A board holder is set to width by sliding one of its rails along two parallel rods. This note is about the rod, 600 a year.

Take one end face as datum. The rod stands between two flat aluminium faces exactly 181 mm apart, and must be held tight to both. Each face belongs to a wall 8 mm thick that can be drilled on the rod's axis and reached from outside. Along the rod runs a linear ball bush with an 8 mm bore, 24 mm long, which wants a shaft to g6. A brass-tipped screw pinches the rod wherever the rail is set.

The load is about 30 N across the rod, at worst in the middle, and it should sag less than 0.15 mm. Flux residue and wire clippings are about, and nobody will oil it.

Balls run straight on this surface, so it has to be hard, yet both ends need threads. Hardened shaft steel with a soft core allows both: the ends are faced to 181 mm and tapped M4, 10 mm deep, so a screw through each wall pulls the rod's end square against the face.

The diameter follows from the bush. I grind to 7.97 mm and add 0.01 mm of chrome all round, which gives 7.99 mm, inside g6. The chrome keeps rust off a rod that gets no oil.

As a beam on two supports, 30 N in the middle bends it by 30 x 181³ / (48 x 210,000 x 198) = 0.09 mm, inside the limit even if the end screws add no stiffness. A 0.4 mm chamfer at both ends leads the rod into the bush.

The model, in build123d:

```python
"""Width rod."""

from build123d import *

PITCH = {3: 0.5, 4: 0.7, 5: 0.8, 6: 1, 8: 1.25}
LEAD_IN = 0.4
PLATE_HALF_Y = 101
ROD_D = 8
ROD_BLOCK_T = 8
FAR_RAIL_Y = 88
ROD_START = ROD_BLOCK_T - PLATE_HALF_Y
ROD_LONG = FAR_RAIL_Y - ROD_START
WAYS = {"+x": (1, 0, 0), "-x": (-1, 0, 0), "+y": (0, 1, 0), "-y": (0, -1, 0), "+z": (0, 0, 1), "-z": (0, 0, -1)}
DOWN = (Align.CENTER, Align.CENTER, Align.MAX)
CUT = Mode.SUBTRACT


def at(point, z, x=None):
    """A place at a point, with its own z and x along the ways named."""
    return Plane(point, x_dir=WAYS.get(x, x), z_dir=WAYS.get(z, z)).location


def on(way, level, spots):
    """Places on a face that looks along way; a spot gives the two other coordinates, in the order x, y, z."""
    k = "xyz".index(way[1])
    return [at((*spot[:k], level, *spot[k:]), way) for spot in spots]


def drum(d, zs, mode=Mode.ADD):
    with Locations((0, 0, sum(zs) / 2)):
        Cylinder(d / 2, abs(zs[1] - zs[0]), mode=mode)


def holes(places, d, depth):
    with Locations(*places):
        Cylinder(d / 2, depth, align=DOWN, mode=CUT)


def tapped(places, m, depth):
    """Blind threads; the tap drill goes two pitches deeper."""
    holes(places, m, depth)
    holes(places, m - PITCH[m], depth + 2 * PITCH[m])


ROD_FIT, ROD_THREAD = ROD_D - 0.03, 10  # g6 once it has its 0.01 of chrome

with BuildPart() as rod:
    drum(ROD_FIT, (0, ROD_LONG))
    chamfer(rod.edges().filter_by(GeomType.CIRCLE), LEAD_IN)
    tapped(on("-z", 0, [(0, 0)]) + on("+z", ROD_LONG, [(0, 0)]), 4, ROD_THREAD)

result = rod.part
```
